Each arm of our drone ends in a lamp, so that the pilot can see where the arms are. I need the clear cover, which also holds the lamp's circuit board. We use 240 a year.

Take the arm's end face as datum. The arm ends in a ring 46 mm outside and 38.2 mm inside, and its bore is 16 mm deep. One M3 screw on each side passes through the ring's wall, 8 mm behind the face, and its point reaches in to 16.5 mm from the axis. We set our screws in metal threads with threadlocker. The board is 32 mm across and 1.6 mm thick, with its lamp side 5.6 mm ahead of the face. It has 2.4 mm holes 12 mm above and below the axis, for 2.2 mm tapping screws from behind.

The cover gets knocked against walls and rinsed. Money for tools is short.

It has to be clear and take knocks, which points to polycarbonate. Milling would leave the inside to be polished by hand, 240 times a year, so I mould it and keep the tool simple: everything draws along the axis, with 0.5 to 1 degree of draft, and no slides.

The dome is 43 mm across and 24 mm long, with a 3 mm wall, 4.5 mm at the flats where the tongues stand, and a well-rounded rim. Two posts inside it end at 5.6 mm and take the board's screws. They stand wholly on the rim's inner curve, so that the radius at their roots runs round unbroken; this makes the rim up to 3.6 mm thick. A fin 18 mm wide hangs to 40 mm below the axis; it is hollow and open at the back, so its wall stays near 3 mm too.

Two tongues, 10.5 mm wide and 12 mm long, enter the arm's ring. Their 3.2 mm holes would need slides in the mould, so they are drilled afterwards in a jig. The screws' points stand in them like pins. Liquid threadlocker would run down to the points and crack the polycarbonate, so these two screws must have a dry nylon patch instead.

Polycarbonate also cracks from sharp inner corners, and this cover gets knocked. So the roots of the tongues, of the posts and of the fin have a 0.5 mm radius, as have the edges inside the fin. The outer edges of the tongues and of the fin are rounded by as much, so that the radius at their roots runs round the corners.

The tongues have 0.15 mm of play on each side in the arm's ring, so the radius at their roots reaches 0.35 mm past its bore, and a sharp mouth would hold the cover 0.14 mm off the arm. I ask the ring's designer for a 0.7 mm chamfer there, which clears the radius.

CAD program (FreeCAD, mm):

```python
"""Lamp lens."""

import math
import FreeCAD as App
import Part
from FreeCAD import Vector

BOARD_T = 1.6
POD_X = (-85, 43)
POD_WAY = 38.2
LAMP_D, LAMP_L, LAMP_WALL, LAMP_SCREW_X, LAMP_ROUND = 43, 24, 3, 35, 11
LAMP_FIN = (18, 12, -40)  # width, length and lower end; its root ends short of the rim's curve
LAMP_TONGUE, LAMP_FLAT, LAMP_POST, DRAFT = (10.5, 12), 17, 4.4, 1
LAMP_BOARD_X = 4
LAMP_BOARD_SCREW = 12
LAMP_BLEND = 0.5  # radius of the inner corners, from which polycarbonate would crack
# sketches in (x, y), (x, z) and (y, z)
PLAN = App.Placement()
SIDE = App.Placement(Vector(), App.Rotation(Vector(1, 0, 0), 90))
END = App.Placement(Vector(), App.Rotation(Vector(1, 1, 1), 120))


def tan(angle):
    return math.tan(math.radians(angle))


def slab(sketch, plane, start, end):
    """Extrudes a flat sketch along the plane's normal."""
    solid = sketch.translated(Vector(0, 0, start)).extrude(Vector(0, 0, end - start))
    return solid.transformed(plane.toMatrix())


def figure(points):
    """A polygon; a third number rounds that corner (any but the last)."""
    corners = [Vector(p[0], p[1], 0) for p in points]
    edges, at = [], corners[-1]
    for i, p in enumerate(points):
        corner = corners[i]
        if len(p) > 2:
            back = (corners[i - 1] - corner).normalize()
            ahead = (corners[(i + 1) % len(corners)] - corner).normalize()
            half = back.getAngle(ahead) / 2
            length = p[2] / math.tan(half)
            first, last = corner + back * length, corner + ahead * length
            middle = corner + (back + ahead).normalize() * (p[2] / math.sin(half) - p[2])
            edges.append(Part.LineSegment(at, first).toShape())
            edges.append(Part.Arc(first, middle, last).toShape())
            at = last
        else:
            edges.append(Part.LineSegment(at, corner).toShape())
            at = corner
    return Part.Face(Part.Wire(edges))


def both(half):
    return (-half, half)


def blend(part, chosen):
    """Rounds the edges whose middle, at (x, y, z), is chosen."""
    return part.makeFillet(LAMP_BLEND, [e for e in part.Edges if chosen(*e.CenterOfMass)])


LAMP_POSTS = [(0, y) for y in both(LAMP_BOARD_SCREW)]
LENS_SCREW, LENS_HOLE = (LAMP_SCREW_X - POD_X[1], 0), 3.2


def drafted(half, start, end, draft=DRAFT):
    """A strip along x, half wide at x = 0, that narrows toward +x."""
    return figure([(x, side * (half - x * tan(draft))) for x, side in ((start, -1), (end, -1), (end, 1), (start, 1))])


def pins(d, start, length, draft):
    """Round pins along x at the posts, d wide at start, that narrow toward +x."""
    return [
        Part.makeCone(d / 2, d / 2 - length * tan(draft), length, Vector(y, z, start)).transformed(END.toMatrix())
        for y, z in LAMP_POSTS
    ]


def lens_body(inset):
    """Dome and fin: their outside (inset 0), or the room in them."""
    d, top, (width, length, foot) = LAMP_D - 2 * inset, LAMP_L - inset, LAMP_FIN
    roof = LAMP_WALL - inset - LAMP_D / 2

    profile = figure([(0, 0), (0, d / 2), (top, d / 2 - top * tan(DRAFT), LAMP_ROUND - inset / 2), (top, 0)])  # the room's curve takes the whole root of each post
    dome = profile.revolve(Vector(0, 0, 0), Vector(1, 0, 0), 360)
    if inset:  # flats, on which the tongues stand
        dome = dome.common(slab(drafted(LAMP_FLAT, -1, LAMP_L, DRAFT / 2), PLAN, *both(LAMP_D)))

    fin = slab(figure([(0, roof), (length - inset, roof - length * tan(DRAFT)), (length - 2 - inset, foot + 7 + 0.6 * inset, 6 - inset), (0, foot + 1.2 * inset)]), SIDE, *both(width))
    fin = fin.common(slab(drafted(width / 2 - inset, -1, length + 1), PLAN, foot - 1, 0))
    fin = blend(fin, lambda x, y, z: x > 0.1 and (abs(y) > 1 or z > roof - 1))  # all edges but those of its back
    return dome, fin


def lens_moulding():
    """Its axis is x, and the mould parts on x = 0, the arm's end face; two tongues enter the arm's ring."""
    (wide, long), spigot, seat = LAMP_TONGUE, POD_WAY - 0.3, LAMP_BOARD_X + BOARD_T

    tongues = Part.makeCone(spigot / 2, spigot / 2 - long * tan(DRAFT / 2), long, Vector(0, 0, 0), Vector(-1, 0, 0))
    tongues = tongues.cut(slab(drafted(LAMP_FLAT, -long - 1, 1, DRAFT / 2), PLAN, *both(LAMP_D)))
    tongues = tongues.common(slab(drafted(wide / 2, -long - 1, 1, -DRAFT), SIDE, *both(LAMP_D)))
    tongues = blend(tongues, lambda x, y, z: abs(x + long / 2) < 1 and abs(y) > LAMP_FLAT + 0.5 and abs(z) > 1)  # their outer edges

    dome, fin = lens_body(0)
    lens = dome.fuse(fin).removeSplitter()
    lens = blend(lens, lambda x, y, z: x > 0.1 and 0 < z + LAMP_D / 2 < LAMP_WALL)  # the fin's root
    for room in lens_body(LAMP_WALL):
        lens = lens.cut(room)
    lens = lens.fuse(tongues.Solids).removeSplitter()
    lens = blend(lens, lambda x, y, z: abs(x) < 0.01 and abs(y) > LAMP_FLAT + 0.1 and abs(z) < wide / 2 + 0.1)  # the tongues' roots; the ring's mouth needs a 0.7 chamfer to clear them
    lens = lens.fuse(pins(LAMP_POST, seat, LAMP_L - LAMP_WALL / 2 - seat, -DRAFT / 2))
    lens = blend(lens, lambda x, y, z: x > LAMP_L - 2 * LAMP_WALL and abs(y) < LAMP_POST < abs(z))  # the posts' roots
    return lens.cut(pins(1.9, seat, 6, DRAFT / 2))


lens = lens_moulding()
screw_hole = Part.makeCylinder(LENS_HOLE / 2, 2 * LAMP_D, Vector(LENS_SCREW[0], -LAMP_D, LENS_SCREW[1]), Vector(0, 1, 0))

result = lens.cut(screw_hole)
Part.show(result)
```
